Each end of our servo rotor needs a piece that the balancing machine can drill into, because the magnets and their core must not be touched. The piece is pressed on a ground shaft seat of 24.04 mm diameter. At the front it also spaces the core, 44 mm across, exactly 5 mm from a 31 mm shaft collar. The same piece goes behind the core at the other end.

It lies against the end of a magnetised core and must not lead flux from pole to pole. Fixed winding insulation surrounds it at 53.8 mm diameter. The balancer must be able to remove 20 g·mm at each end. Speed is up to 6,000 rpm, at temperatures up to 155 °C. That makes 40,000 pieces a year.

The ring must not lead flux, so it is of a non-magnetic stainless grade. A plain ring 5 mm thick suits pressing and sintering, which leaves little to machine at 40,000 a year. Only the bore is ground, to 24 mm, for the 0.04 mm press fit.

The outside is 43 mm. That keeps it just inside the 44 mm core and more than 5 mm clear of the winding insulation. Between bore and rim are 9.5 mm of metal, but at the front the 31 mm collar covers all except the outer 6 mm. The holes are therefore 4 mm wide at 18 mm radius, which leaves 0.5 mm to the collar and 1.5 mm to the rim. They go 4 mm deep, measured to the drill's tip, so that the core stays untouched. Each removes about 0.27 g, or 4.8 g·mm. Five holes side by side, 5 mm apart, give about 22 g·mm, which covers the 20 asked for.

The ring has no holes of its own, since each rotor gets them where the balancer finds the error. Both faces are flat, so it also works as the front spacer.

CAD program (CadQuery, mm):

```python
"""Balance ring."""

import cadquery as cq

ROTOR_BORE = 24
BALANCE_D = 43
BALANCE_T = 5

result = (
    cq.Workplane("XY")
    .circle(BALANCE_D / 2)
    .circle(ROTOR_BORE / 2)
    .extrude(BALANCE_T)
)
```
